Each carrying pulley of a rope trolley runs on an axle that stands out from one side of a 6 mm frame plate and has no support at its far end. Take the plate's rear face as the datum; it has an 8.4 mm hole on the axle's line. The pulley's middle lies 30 mm behind it. Two 608 bearings (8 x 22 x 7 mm) sit in the pulley, 2.5 mm apart, so the first inner ring begins at 21.75 mm. The stack ends with a spacer at 40.75 mm and has to be clamped there. The axle must touch the inner ring only, which is about 12 mm across. The rope pushes the pulley upward with up to 560 N, outdoors and in rain. The yearly need is 120.

An axle held at one end is worst loaded at its root: 560 N x 30 mm = 16.8 N m at the plate. There I make it 16 mm thick, with an M8 thread 13 mm deep for a stud through the plate. Around that thread the stress is about 45 MPa. The stud needs roughly 7 kN of preload to keep the joint from opening, which an M8 can give.

The thick part tapers to a 12 mm shoulder, which bears on the inner ring and stays clear of the rest of the bearing. From there an 8 mm journal runs through both bearings. At the shoulder it carries 560 x 8.25 = 4,620 N mm, or 92 MPa. It keeps its 8 mm to the end at 52 mm, leaving 11 mm past the spacer for an M8 lock nut.

It is turned from 303 stainless, which cuts freely and needs no coating that the bearing seats would wear through.

The model, in CadQuery:

```python
"""Pulley axle."""

import cadquery as cq

FRAME_Y = -30  # back of the front frame, from the rope's plane
PULLEY_BEARING = (8, 22, 7)
PULLEY_SPACER = 2.5
PITCH = {2: 0.4, 2.5: 0.45, 3: 0.5, 4: 0.7, 5: 0.8, 6: 1, 8: 1.25}


def tap_drill(m):
    return round((m - PITCH[m]) * 20) / 20


def tap(m, depth):
    """A blind thread, drilled two pitches deeper."""
    thread = cq.Workplane("XY").circle(m / 2).extrude(depth)
    drill = cq.Workplane("XY").circle(tap_drill(m) / 2).extrude(depth + 2 * PITCH[m])
    return thread.union(drill)


BEARINGS_END = PULLEY_SPACER / 2 + PULLEY_BEARING[2]

collar, end = -FRAME_Y - BEARINGS_END, -FRAME_Y + 22
axle = (
    cq.Workplane("XZ")
    .polyline([(0, 0), (7.7, 0), (8, 0.3), (8, collar - 3), (6, collar - 1), (6, collar), (4, collar), (4, end - 0.8), (3.2, end), (0, end)])
    .close()
    .revolve(360, (0, 0), (0, 1))
    .cut(tap(8, 13))
)

result = axle
```
